Each channel of an eight-channel pipette needs a body that holds a disposable tip below and a piston above: 96,000 a year, for 121 °C steam and dilute bleach. Upward from its lower end, the tip (mouth bore 5.2 mm, narrowing 0.07 mm per mm) goes on 7 mm; an ejector sleeve with a 6.0 mm bore slides round it up to 13.5 mm; a plate with a 7.14 mm hole has a 45° seat opening to 8.4 mm at 25.5 mm, onto which a spring of 7.2 mm inside diameter presses the body; and a 7.0 mm guide ends in a stop at 44 mm. The body must yield 1.5 mm upward, one tip may push with 20 N, and the piston displaces 300 µL in 15.3 mm, with its nose down to 16.0 mm and its 5.3 mm lip seal up to 40.4 mm.

Tip cone and piston bore are one piece, so there is no joint between them to leak. I mould it in PVDF, which bears steam and bleach, and ream the bore, because its core needs draft and the seal needs a parallel bore.

- **Cone:** it has the tip's taper and a nominal 4.75 mm at the end. At 7 mm deep the tip's bore is 5.2 - 0.49 = 4.71 mm, so the press is 0.04 mm. A 0.6 mm nose finds the tip.
- **Bore:** 300/15.3 = 19.6 mm² asks for 5 mm. With about 1 mm of wall that is too wide for the ejector sleeve, so the bore starts at 15.7 mm, above it and 0.3 mm under the piston's nose. A narrow passage leads down to the tip.
- **Flange:** its 45° underside centres the body each time the spring returns it.
- **Top:** it ends at 42.5 mm, 1.5 mm below the stop. A funnel from 6.1 to 5 mm bends the seal's lip in. The rim left beside it carries at most 20/7.5 = 2.7 MPa at the stop.

The part in CadQuery (millimetres):

```python
"""Cylinder. Tip cone 200 below, with a nose that finds the tip; the piston's bore above, with a funnel for the seal."""

import cadquery as cq

BORE = 5
TIP_L = 52
SEAT = 7
CONE_END = 4.75
CONE_NOSE = 0.6
TAPER = 0.07
TAPER_L = 10
CONE_Z = TIP_L - SEAT
LOWER_COMB_Z = 68.5
COMB_T = 2
FLANGE_Z, FLANGE_R, FLANGE_H, BORE_Z, CYLINDER_TOP = LOWER_COMB_Z + COMB_T, 4.2, 1.5, 60.7, 87.5
BARREL_R = 3.5
BARREL_TOP_R = 3.42
MOUTH = 6.1
LEAD_IN = 1.3


def revolved(*outline):
    """A solid of revolution about z, from (radius, height) corners."""
    return cq.Workplane("XZ").polyline(outline).close().revolve(360, (0, 0), (0, 1))


flange, floor, top, end = FLANGE_Z - CONE_Z, BORE_Z - CONE_Z, CYLINDER_TOP - CONE_Z, CONE_END / 2
cylinder = revolved(
    (1.1, 0),
    (end - CONE_NOSE, 0),
    (end + TAPER * CONE_NOSE / 2, CONE_NOSE),
    (end + TAPER * TAPER_L / 2, TAPER_L),
    (2.8, floor - 1.9),
    (BARREL_R - 0.1, floor - 0.9),
    (BARREL_R, flange + BARREL_R - FLANGE_R),
    (FLANGE_R, flange),
    (FLANGE_R, flange + FLANGE_H),
    (BARREL_TOP_R + 0.16, flange + FLANGE_H),
    (BARREL_TOP_R, top),
    (MOUTH / 2, top),
    (BORE / 2, top - LEAD_IN),
    (BORE / 2, floor),
    (1.4, floor - 0.6),
)

result = cylinder
```
